Under the head of a spray lance, this piece carries the nozzle's pipe from a swinging lever, 300 a year, in constant spray. Measured from the swing axis at the boom's height, the lever's front face is 16 mm ahead, 11 mm wide, and reaches from 2 mm up to 14 mm down, with M3 threads 2.5 and 9.5 mm down; the 10 mm pipe lies fore and aft, 49 mm down, and its line must cross the swing axis, while a coupler on the pipe begins 26 mm ahead. The jet pushes the pipe backward with 35 N, and the pipe must be adjustable and removable.

The recoil acts 49 mm down and tips the post about the lever's lower edge, so the upper M3 screw is pulled with about 90 N. Two screws one above the other suit the narrow face and keep the pipe in line with the swing axis.

The post is milled from 6061. A bent strip would be cheaper, but it has no room for a bored clamp. The leg is 7 mm thick and widens from 11 to 13 mm at the pipe. An 18 × 3.2 mm window from side to side lightens it and leaves two leaves of 1.9 mm. They bend and pull together under the 35 N, to about 30 MPa.

At the foot a 17 mm ring, 12 mm long, grips the pipe. It ends 25 mm ahead of the axis, 1 mm short of the coupler. A 1.6 mm slit below, closed by two M2.5 screws, lets the pipe be set or drawn out.

The part in CadQuery (millimetres):

```python
"""Nozzle post. Drops from the lever and clamps the pipe so that the jet's line crosses the swing axis."""

import cadquery as cq

SLIT = 1.6
HOSE_D = 10
PIPE_DROP = 49
POST_Y = (-23, -16)
POST_SCREWS = (-2.5, -9.5)
POST_CLAMPS = (-22, -16)
CLEAR = {2: 2.4, 2.5: 2.9, 3: 3.4, 4: 4.5, 5: 5.5, 6: 6.6, 8: 9}

POST_CLAMP_Z = -PIPE_DROP - 11.8

ring = (
    cq.Workplane("XZ", origin=(0, -13, 0))
    .moveTo(0, -PIPE_DROP)
    .circle(17 / 2)
    .extrude(12)
    .moveTo(0, POST_CLAMP_Z - 3.4)
    .rect(9, -PIPE_DROP - POST_CLAMP_Z + 3.4, centered=(True, False))
    .extrude(12)
    .edges("|Y")
    .edges(cq.selectors.BoxSelector((-5, -26, -PIPE_DROP - 9), (5, -12, -PIPE_DROP - 6)))
    .fillet(1.6)
)

bar = (
    cq.Workplane("XZ", origin=(0, POST_Y[1], 0))
    .moveTo(0, -PIPE_DROP)
    .circle(17 / 2)
    .extrude(POST_Y[1] - POST_Y[0])
    .polyline([(6.5, -PIPE_DROP), (5.5, -14), (5.5, 2), (-5.5, 2), (-5.5, -14), (-6.5, -PIPE_DROP)])
    .close()
    .extrude(POST_Y[1] - POST_Y[0])
    .edges("|Y")
    .edges(cq.selectors.BoxSelector((-7, -24, -PIPE_DROP + 4), (7, -15, -PIPE_DROP + 7)))
    .fillet(2.6)
)

window = (
    cq.Workplane("YZ")
    .center(sum(POST_Y) / 2, -26)
    .slot2D(18, 3.2, 90)
    .extrude(8, both=True)
)

bore = cq.Workplane("XZ", origin=(0, -13, 0)).moveTo(0, -PIPE_DROP).circle(HOSE_D / 2).extrude(12)
slit = (
    cq.Workplane("XY")
    .box(SLIT, 12, 70 - PIPE_DROP, centered=(True, False, False))
    .translate((0, -25, -70))
)
screws = (
    cq.Workplane("XZ", origin=(0, POST_Y[1], 0))
    .pushPoints([(0, z) for z in POST_SCREWS])
    .circle(CLEAR[3] / 2)
    .extrude(POST_Y[1] - POST_Y[0])
)

# Clamp screws across the slit: clearance in the near jaw, thread through the far one.
clamps = cq.Workplane("YZ").pushPoints([(y, POST_CLAMP_Z) for y in POST_CLAMPS])
near = clamps.circle(CLEAR[2.5] / 2).extrude(5)
far = (
    cq.Workplane("YZ")
    .pushPoints([(y, POST_CLAMP_Z) for y in POST_CLAMPS])
    .circle(2.5 / 2)
    .extrude(-5)
)

result = (
    ring.union(bar)
    .cut(window)
    .cut(bore)
    .cut(slit)
    .cut(screws)
    .cut(near)
    .cut(far)
)
```
